A robot's dust bin needs a lid that its owner can snap off with two fingers, and by which the bin, about 0.3 kg when full, is lifted out. Measured in mm back from the bin's front edge and down from its rim: the bin is 174.6 by 75.8 with 1.6 walls; on each side a barb, 8 wide and 0.8 proud, has its lower face 13 down at 37.4 back, and there the pocket leaves 4 beside the bin over a width of 15.4. The robot's lid is 2.4 above the rim. Filters 100 wide end 2.1 down with their front at 61.5 back, and must be kept from tipping or rising. A U-shaped handle, 3.6 thick and 84 wide, turns 95 degrees on 3.4 pins at 46.4 back and 2.1 down, and folds flat to 17 back. A rubber band may seal the rim. Dusty air under suction; 300,000 a year.

With 2.4 mm above the rim, the plate can only be 1.6 mm thick and nothing may stand on it. The handle therefore folds into a recess, whose floor lies 4.2 mm below the rim. Ribs in the recess stop the handle upright. Two seats take its pins, and in the boss beside each seat a 2.2 × 6.5 mm thread-forming screw holds the pin down with its 8 mm collar; a plain screw's head would not reach it.

Clear PC lets the owner see the dust and is tough enough for the catches. Each is a tongue 14 mm wide and 1.4 mm thick, with an eye that drops over the barb. It bends about 0.6 mm at 13 mm from its root: 1.5 × 1.4 × 0.6/13² = 0.7% strain, which PC bears again and again. Below the eye the tongue flares out to a finger tab and stays within the 4 mm of room.

A lip 2 mm deep inside the bin's wall carries the rubber band. Three short ribs at the back reach down in front of the filters and over them. The mould needs only two slides, for the catches' outer faces.

CAD program (FreeCAD, mm):

```python
"""Bin cover, drawn where it sits in the robot: +y is back and +z is up, the bin's front edge is at y = 6.6 and its rim at z = 76.6."""

import math
import FreeCAD as App
import Part
from FreeCAD import Vector

LEAN = 0.6
SMALL_PILOT = 1.75
SMALL_BOSS = 4.6
SIDES = (1, -1)
STEP = 50.1
BIN = (-87.3, 87.3, 6.6, 82.4)
BIN_TOP = 76.6
BIN_WALL = 1.6
FILTER_Z = (26.9, 74.5)
FILTER_Y = (78.6, 70.6, 68.6, 67.6)
CATCH_Y = 44
CATCH_Z = 63.6
CATCH_W = 14
CATCH_T = 1.4
CATCH_TAB = (90.8, 57)
HANDLE, HANDLE_X, HANDLE_BAR, HANDLE_T, HANDLE_ANGLE = (53, 74.5), (38, 42), (25.5, 32.5), 3.6, 95  # its pivot, legs and bar
HANDLE_PIN, HANDLE_SCREWS = (3.4, 4), [(s * (HANDLE_X[1] + 6.6), HANDLE[0]) for s in SIDES]
XY = App.Rotation()
YZ = App.Rotation(Vector(1, 1, 1), 120)  # sketches in y, z; heights along +x
XZ = App.Rotation(Vector(1, 0, 0), 90)  # sketches in x, z; heights along -y


def rect(x0, x1, y0, y1, r=0):
    return [(x0, y0, r), (x1, y0, r), (x1, y1, r), (x0, y1, r)]


def around(at, w, h, r=0):
    return rect(at[0] - w / 2, at[0] + w / 2, at[1] - h / 2, at[1] + h / 2, r)


def flipped(points, side):
    return [(side * p[0], *p[1:]) for p in points]


def outline(points, z, grow=0):
    """A closed wire at height z through corners (x, y) or (x, y, radius), moved outward by grow."""
    corners = [Vector(p[0], p[1], z) for p in points]
    area = sum(a.x * b.y - a.y * b.x for a, b in zip(corners, corners[1:] + corners[:1]))
    way = math.copysign(1, area)
    ends, arcs = [], []
    for k, b in enumerate(corners):
        u = (b - corners[k - 1]).normalize()
        v = (corners[(k + 1) % len(corners)] - b).normalize()
        tip = b + Vector(u.y + v.y, -u.x - v.x, 0) * (way * grow / (1 + u.dot(v)))
        r = 0
        if len(points[k]) > 2 and points[k][2]:
            r = max(points[k][2] + math.copysign(1, way * u.cross(v).z) * grow, 0.1)
        half = math.acos(max(-1, min(1, u.dot(v)))) / 2
        start, end = tip - u * (r * math.tan(half)), tip + v * (r * math.tan(half))
        ends.append((start, end))
        if r:
            middle = tip + (v - u).normalize() * (r * (1 / math.cos(half) - 1))
            arcs.append([Part.Arc(start, middle, end).toShape()])
        else:
            arcs.append([])
    edges = []
    for k in range(len(corners)):
        edges += arcs[k]
        edges.append(Part.LineSegment(ends[k][1], ends[(k + 1) % len(corners)][0]).toShape())
    return Part.Wire(edges)


def prism(points, z0, z1, lean=LEAN, grow=0):
    """The sketch extruded from z0 to z1, narrowing by its draft; a negative lean widens it."""
    draft = abs(z1 - z0) * math.tan(math.radians(lean))
    return Part.makeLoft([outline(points, z0, grow), outline(points, z1, grow - draft)], True, True)


def slab(points, z0, z1, grow=0, on=XY):
    solid = Part.Face(outline(points, z0, grow)).extrude(Vector(0, 0, z1 - z0))
    solid.Placement = App.Placement(Vector(0, 0, 0), on)
    return solid


def cone(at, d, z0, z1, lean=LEAN):
    """A round boss, d across at z0."""
    height = abs(z1 - z0)
    return Part.makeCone(d / 2, d / 2 - height * math.tan(math.radians(lean)), height, Vector(*at, z0), Vector(0, 0, z1 - z0))


def bore(at, d, mouth, end, lead=0.3):
    """A pin hole with a lead-in chamfer at its mouth."""
    hole = Part.makeCylinder(d / 2, mouth - lead - end, Vector(*at, end))
    return hole.fuse(Part.makeCone(d / 2, d / 2 + lead, lead, Vector(*at, mouth - lead)))


COVER_LIP = BIN_WALL + 1.8


def catch_side(inset):
    """A catch seen from ahead, down to the end of its flared tab: its outer face, or a line so far inside."""
    x, knee, (tip, end) = BIN[1] + 0.05 + CATCH_T - inset, CATCH_Z - 1.6, CATCH_TAB
    return [(x, BIN_TOP), (x + (BIN_TOP - knee) * math.tan(math.radians(LEAN)), knee, 3), (tip - inset, end)]


HANDLE_SEAT = HANDLE[1] + HANDLE_PIN[0] / 2 + 0.1


def make_bin_cover():
    """Two catches with finger tabs reach down over the bin's barbs, three ribs hold the filters back and down, and the handle folds into a recess"""
    top, (back, front), (y, z), (inner, outer) = BIN_TOP + 1.6, (FILTER_Y[0], FILTER_Y[3] + 0.45), HANDLE, HANDLE_X
    rib = [
        (front - 3, BIN_TOP),
        (front - 2, FILTER_Z[1] - 2.5),
        (front - 0.8, FILTER_Z[1] - 2.5),
        (front, FILTER_Z[1] - 0.6),
        (front, FILTER_Z[1]),
        (back, FILTER_Z[1]),
        (back, BIN_TOP),
    ]
    side = [(inner - 2.5, HANDLE_BAR[1] + 0.7, 2), (inner - 2.5, y + 6, 2), (outer + 12, y + 6, 2), (outer + 12, 14.2, 5)]
    floor = z - HANDLE_T / 2 - 0.3
    recess, past = side + flipped(side[::-1], -1), math.radians(HANDLE_ANGLE - 90)
    stop = y + (HANDLE_T / 2 + (top - z) * math.sin(past)) / math.cos(past)
    seat = [
        (y - 1.95, top),
        (y - 1.75, z - HANDLE_PIN[0] / 2 - 0.1, 1.65),
        (y + 1.75, z - HANDLE_PIN[0] / 2 - 0.1, 1.65),
        (y + 1.95, top),
    ]

    cover = slab(rect(*BIN, 3), BIN_TOP, top).fuse(slab(rect(*BIN, 3), BIN_TOP - 2, BIN_TOP, -COVER_LIP))
    cover = cover.cut(slab(rect(*BIN, 3), BIN_TOP - 2, BIN_TOP, -COVER_LIP - 1.2))

    parts = []
    for s in SIDES:
        catch = slab(flipped(catch_side(0) + catch_side(CATCH_T)[::-1], s), -CATCH_Y - CATCH_W, CATCH_W - CATCH_Y, on=XZ)
        parts.append(catch.common(prism(around((s * BIN[1], CATCH_Y), 12, CATCH_W), BIN_TOP, STEP)))
        parts.append(slab(around((s * BIN[1], CATCH_Y), 3, CATCH_W), BIN_TOP, top))
    parts.append(prism(recess, BIN_TOP, floor - 1.4, 2, 1.4))
    for screw_at in HANDLE_SCREWS:
        parts.append(cone(screw_at, SMALL_BOSS, floor, HANDLE_SEAT - 8.4))
    for x in (-35, 0, 35):
        parts.append(slab(rib, x - 1, x + 1, on=YZ).common(prism(around((x, back), 1.4, 40), BIN_TOP, 60)))
    cover = cover.multiFuse(parts)

    windows = [
        slab(rect(CATCH_Y - 4.3, CATCH_Y + 4.3, CATCH_Z - 0.1, CATCH_Z + 3), s * BIN[1], s * (BIN[1] + 2), on=YZ)
        for s in SIDES
    ]
    cover = cover.cut([prism(recess, top, floor, 2)] + windows)

    for s, screw_at in zip(SIDES, HANDLE_SCREWS):  # the seat of a pin, the rib that the leg stops on, and the pad that it lies on
        cover = cover.multiFuse([
            prism(flipped(rect(outer + 0.3, outer + HANDLE_PIN[1] + 1.5, y - 3.2, y + 3.2), s), floor, HANDLE_SEAT),
            cone(screw_at, SMALL_BOSS, floor, HANDLE_SEAT),
            prism(flipped(rect(inner + 1.3, outer - 1.3, stop, y + 6.5), s), top, floor, -LEAN),
            slab(flipped(rect(inner, outer, HANDLE_BAR[0] + 3, HANDLE_BAR[1]), s), floor, floor + 0.3),
        ])
        cover = cover.cut([
            slab(seat, s * outer, s * (outer + HANDLE_PIN[1] + 0.3), on=YZ),
            bore(screw_at, SMALL_PILOT, HANDLE_SEAT, HANDLE_SEAT - 7.1, 0.2),
        ])
    return cover


result = make_bin_cover()
Part.show(result)
```
